This part is the lower body of a plug-in server power supply and carries everything in it; 200,000 are needed a year. Measure x back from the panel face, y from the centreline and z from the underside. The slot takes a body 68 mm wide, 40 high and 183 long, with a 3 mm square rail in the +y top corner from x = 153. A lid of 0.76 mm sheet laps the walls and must end flush; its M2.5 screws enter at z = 35, at x = 51 and 136 (+y) and x = 83 and 176 (−y). Two slots in its +y top edge, from x = 36 to 47.5 and from x = 142 to 147.5, take tabs on the wall. A fan fills the full height to x = 29.4, from y = −7.8 to 32.2. A circuit board lies at z = 4 on five posts, with an earth post near the panel. A latch spring lies inside the −y wall to x = 73, 0.4 mm off it where it moves, and its tooth crosses that wall above z = 37.7, from x = 7.5 to 16. The front panel passes on a 100 N pull through three M2.5 screws.

At this volume a progressive die suits a folded trough of 0.76 mm galvanised steel, with bend radii of one thickness. To let the lid end flush, the walls step in by 0.86 mm above z = 29.8: one sheet plus 0.1 mm of play.

That step would hit the latch spring, which has only 0.4 mm. So the −y wall stops at 28.7 mm over the first 73.5 mm, except below the tooth, where it rises to 37.4. The floor is cut away under the fan, and the +y wall ends at 35.2 mm beneath the rail.

Plain sheet would give an M2.5 screw 0.76 / 0.45 = 1.7 threads. Drawn collars make it 1.56 mm, or 3.5 threads. Panel screws, rivets and posts sit in countersinks, so their heads don't rub in the slot. A sill folded up to 2.8 mm stiffens the floor's rear edge and stays below the board.

The part in FreeCAD (millimetres):

```python
"""Base."""

import math
import FreeCAD as App
import Part
from FreeCAD import Vector

LENGTH, WIDTH = 183, 68
HEIGHT = 40
T = 0.76  # sheet of base and cover
HALF = WIDTH / 2
INSIDE = HALF - T
JOG_Z, JOG_ANGLE, FIT = 29.8, 30, 0.1  # the walls step in under the cover's skirts, with this play a side
WALL_TOP = 38.4
LOW_WALL = 28.7
SILL_Z = 2.8
FAN_BAY_X, FAN_BAY_Y = 31.4, -8.2  # corner cut-out for the fan
TOOTH_BAY_X = 16.5
LATCH_BAY_X = 73.5
KEY_X, KEY = 152.5, 3.2  # keying step
TAB_SLOTS = [(36, 47.5), (142, 147.5)]  # the far wall's tabs stand in these
SCREW_D, SCREW_HEAD, SCREW_HOLE, COLLAR_H = 2.5, 4, 2.9, 0.8  # countersunk M2.5 in drawn collars
RIVET_D, RIVET_HEAD, RIVET_HOLE = 2, 3.2, 2.1
STANDOFF = (3, 4.2, 5.2, 5.5)
EARTH_POST = (4, 5.2, 6.2, 8)
NOTCH_Z = 37.4
INLET_Y = -20.3
LEAF_Z = 20.7
LEAF_ROOT = 51
BOARD_HOLES = [(36, 27.3), (36, -27.3), (177.8, 27.3), (159.2, -27.3), (116.3, 2.3)]  # the last is amid the heavy parts
EARTH_AT = (26.8, -14.3)
X, Y, Z = Vector(1, 0, 0), Vector(0, 1, 0), Vector(0, 0, 1)
FAR = App.Placement(Vector(0, HALF, 0), App.Rotation(Z, X, Y))  # points are (z, x)
NEAR = App.Placement(Vector(0, -HALF, 0), App.Rotation(X, Z, -Y))  # points are (x, z)
DOWN = App.Placement(Vector(0, 0, 0), App.Rotation(Y, X, -Z))  # points are (y, x)
COVER_SCREWS = [(FAR, [(35, 51), (35, 136)]), (NEAR, [(83, 35), (176, 35)])]
PANEL_SCREWS = [(FAR, [(22, 34.5)]), (NEAR, [(20, 14)]), (DOWN, [(INLET_Y, 7)])]
RIVETS = [(x, LEAF_Z + 2 * RIVET_D) for x in (LEAF_ROOT + 3, LATCH_BAY_X - 5)]
POSTS = [((y, x), STANDOFF) for x, y in BOARD_HOLES] + [(EARTH_AT[::-1], EARTH_POST)]


def tan(degrees):
    return math.tan(math.radians(degrees))


def block(x, y, z):
    """A box between two values on each axis."""
    size = [abs(b - a) for a, b in (x, y, z)]
    return Part.makeBox(*size, Vector(min(x), min(y), min(z)))


def countersinks(body, plane, points, head=SCREW_HEAD, hole=SCREW_HOLE):
    inward = plane.Rotation.multVec(Vector(0, 0, -1))
    for u, v in points:
        at = plane.multVec(Vector(u, v, 0))
        bore = Part.makeCylinder(hole / 2, 1, at, inward)
        cone = Part.makeCone(head / 2, 0, head / 2, at, inward)
        body = body.cut(bore.fuse(cone))
    return body


def collars(body, plane, points, t):
    """Drawn and tapped collars in the sheet that lies behind the outer one."""
    inward = plane.Rotation.multVec(Vector(0, 0, -1))
    for u, v in points:
        seat = plane.multVec(Vector(u, v, -FIT - T))
        outer = Part.makeCylinder((SCREW_D + t) / 2, t + COLLAR_H, seat, inward)
        bore = Part.makeCylinder(SCREW_D / 2, t + COLLAR_H, seat, inward)
        body = body.fuse(outer).cut(bore)
    return body


wall, step, sill = HALF - T / 2, T + FIT, INSIDE - 2 * T


def round_long_edges(body, low, high, radius):
    """Fillet the edges along the length that lie between two heights."""
    edges = [e for e in body.Edges if e.BoundBox.XLength > LENGTH / 2 and low < e.CenterOfMass.z < high]
    return body.makeFillet(radius, edges)


def trough(d):
    """The filled shape of the folded sheet, at a distance d outside its middle line."""
    jog = JOG_Z + d * tan(JOG_ANGLE / 2)
    side = [
        (wall + d, T / 2 - d),
        (wall + d, jog),
        (wall - step + d, jog + step / tan(JOG_ANGLE)),
        (wall - step + d, WALL_TOP),
    ]
    outline = [Vector(0, y, z) for y, z in [(-y, z) for y, z in reversed(side)] + side]
    body = Part.Face(Part.makePolygon(outline + outline[:1])).extrude(Vector(LENGTH, 0, 0))
    body = round_long_edges(body, -1, JOG_Z + 1, 1.5 * T + d)
    return round_long_edges(body, JOG_Z + 1, WALL_TOP - 1, 1.5 * T - d)


base = trough(T / 2).cut(trough(-T / 2))
for start, end in TAB_SLOTS:
    base = base.fuse(block((start + 1, end - 1), (INSIDE - step, INSIDE - FIT), (WALL_TOP, HEIGHT - 0.1)))
base = (
    base.cut(block((KEY_X - 1, LENGTH), (0, HALF), (WALL_TOP - KEY, HEIGHT)))
    .cut(block((0, TAB_SLOTS[0][0] + 1), (0, HALF), (LOW_WALL, HEIGHT)))
    .cut(block((0, LATCH_BAY_X), (0, -HALF), (LOW_WALL, HEIGHT)))
    .fuse(block((0, TOOTH_BAY_X - 0.3), (-INSIDE, -HALF), (LOW_WALL, NOTCH_Z)))
    .cut(block((0, FAN_BAY_X - 1), (FAN_BAY_Y, HALF), (0, 2 * T)))
)


# sill under the card edge
def lip_point(x, z):
    return Vector(x, 1 - sill, z)


def lip_bend(r):
    """A quarter turn from the floor up into the sill."""
    x, z = LENGTH - 2 * T, 2 * T
    k = r * math.sqrt(0.5)
    return Part.Arc(lip_point(x, z - r), lip_point(x + k, z - k), lip_point(x + r, z)).toShape()


floor_end = Part.makePolygon([
    lip_point(LENGTH - 2 * T, T),
    lip_point(LENGTH - 3 * T, T),
    lip_point(LENGTH - 3 * T, 0),
    lip_point(LENGTH - 2 * T, 0),
])
upright = Part.makePolygon([
    lip_point(LENGTH, 2 * T),
    lip_point(LENGTH, SILL_Z),
    lip_point(LENGTH - T, SILL_Z),
    lip_point(LENGTH - T, 2 * T),
])
profile = Part.Wire(floor_end.Edges + [lip_bend(2 * T)] + upright.Edges + [lip_bend(T)])
lip = Part.Face(profile).extrude(Vector(0, 2 * (sill - 1), 0))
base = base.cut(block((LENGTH - 3 * T, LENGTH), (-sill, sill), (0, T))).fuse(lip)

for plane, points in COVER_SCREWS:
    base = collars(base, plane, points, T)
for plane, points in PANEL_SCREWS:
    base = countersinks(base, plane, points)
base = countersinks(base, NEAR, RIVETS, RIVET_HEAD, RIVET_HOLE)
for at, (_, hole, head, _) in POSTS:
    base = countersinks(base, DOWN, [at], head, hole)

result = base.removeSplitter()
Part.show(result)
```
